Four battery leads leave a pack at its front, and someone will pull on them. This part must stop the pull before it reaches the terminals. 40,000 a year; 110 N forwards over all four; UL 94 V-0; 0 to 40 °C.

Datum: inside of the tray's front wall (x rearward) and the bay floor (z), mm.

- The leads, 5 in diameter, come in between z 30 and 48 and run rearward in a 7.4 wide channel between a battery lid and the next block, z 3 to 67. The lid is flat and free from x 7 to 120.
- The tray's wall can take load up to z 30. A cover lip, its inside at x 5.4, can take load above z 48.
- Four 4 mm jumpers also run in the channel, z 7 to 23.
- Two 3.6 mm sleeves cross the lid's plane ahead of the lid, z 23 to 30.

A comb taped to the lid can hold all four leads and pass the pull to the shell by plain contact. It is moulded in PC-ABS V0 in a two-plate mould.

Five fences, 1.4 mm thick at 6.5 pitch and 5 high, make four slots. Each fence carries three round teeth of 2.7 mm, tapered by 2°. Between teeth about 4 mm is left for a 5 mm lead, a pinch of a fifth at three places. Whether a lead slips at 27.5 N must be tested.

The back plate is 1.2 mm thick, so the jumpers pass in front of it below the fences. A foot and a head end 0.2 to 0.4 mm behind the tray's wall and the cover's lip. The notch between them lets leads and sleeves through.

The leads' middle is at z 43.5, the foot's at 15 and the head's at 57, so the head takes 75 N of the 110. On its straight edge of 7.6 x 1.2 mm that is about 8.2 MPa.

The part in FreeCAD (millimetres):

```python
"""Lead grip. Its back is taped to a lid at y = 0; the next block shuts the leads in.

The datum's x = 0 is x = -158.8 here, and z is the same. The draft of the tray's wall brings it 0.2 to 0.3 nearer to the foot.
"""

import math

import FreeCAD as App
import Part
from FreeCAD import Vector

LENGTH = 315
WALL = 1.2
COVER_L = 310
FRONT_X = COVER_L / 2 - LENGTH
LEAD_D = 5
GRIP_X, GRIP_Z, GRIP_L, GRIP_PITCH, GRIP_SPAN = -118, 43.5, 26, 6.5, (8, 62)
FENCE_T, TOOTH_D, TOOTH_PITCH, TOOTH_DRAFT = 1.4, 2.7, 8, 2
FOOT, HEAD = (FRONT_X + WALL + 0.5, 22), (WALL + 0.8 - COVER_L / 2, 52)  # x of the front edge, z toward the leads

(low, high), rear, throat = GRIP_SPAN, GRIP_X + GRIP_L / 2 + WALL, GRIP_X - GRIP_L / 2 - WALL
outline = [(FOOT[0], low), (rear, low), (rear, high), (HEAD[0], high), HEAD, (throat, HEAD[1]), (throat, FOOT[1]), FOOT]
profile = Part.makePolygon([Vector(x, 0, z) for x, z in outline + outline[:1]])
plate = Part.Face(profile).extrude(Vector(0, -WALL, 0))
corners = [e for e in plate.Edges if abs(e.tangentAt(e.FirstParameter).y) > 0.9]
plate = plate.makeFillet(WALL, corners)

# One fence with its teeth, standing on z = 0 and centred on the origin
UP = Vector(0, 0, 1)
inset = LEAD_D * math.tan(math.radians(TOOTH_DRAFT))
foot_r, tip_r = FENCE_T / 2, FENCE_T / 2 - inset
end_x = (GRIP_L - FENCE_T) / 2
section = Part.makePolygon([
    Vector(-end_x, -foot_r, 0),
    Vector(-end_x, foot_r, 0),
    Vector(-end_x, tip_r, LEAD_D),
    Vector(-end_x, -tip_r, LEAD_D),
    Vector(-end_x, -foot_r, 0),
])
fence = Part.Face(section).extrude(Vector(2 * end_x, 0, 0))
half_cone = Part.makeCone(foot_r, tip_r, LEAD_D, Vector(0, 0, 0), UP, 180)
ends = [
    half_cone.rotated(Vector(0, 0, 0), UP, -90).translated(Vector(end_x, 0, 0)),
    half_cone.rotated(Vector(0, 0, 0), UP, 90).translated(Vector(-end_x, 0, 0)),
]
teeth = [
    Part.makeCone(TOOTH_D / 2, TOOTH_D / 2 - inset, LEAD_D, Vector(i * TOOTH_PITCH, 0, 0))
    for i in (-1, 0, 1)
]
fence = fence.multiFuse(ends + teeth).removeSplitter()

# Turn it to point to -y and repeat it up the plate
fence = fence.rotated(Vector(0, 0, 0), Vector(1, 0, 0), 90)
fences = [
    fence.translated(Vector(GRIP_X, -WALL, GRIP_Z + i * GRIP_PITCH))
    for i in (-2, -1, 0, 1, 2)
]

result = plate.multiFuse(fences).removeSplitter()
Part.show(result)
```
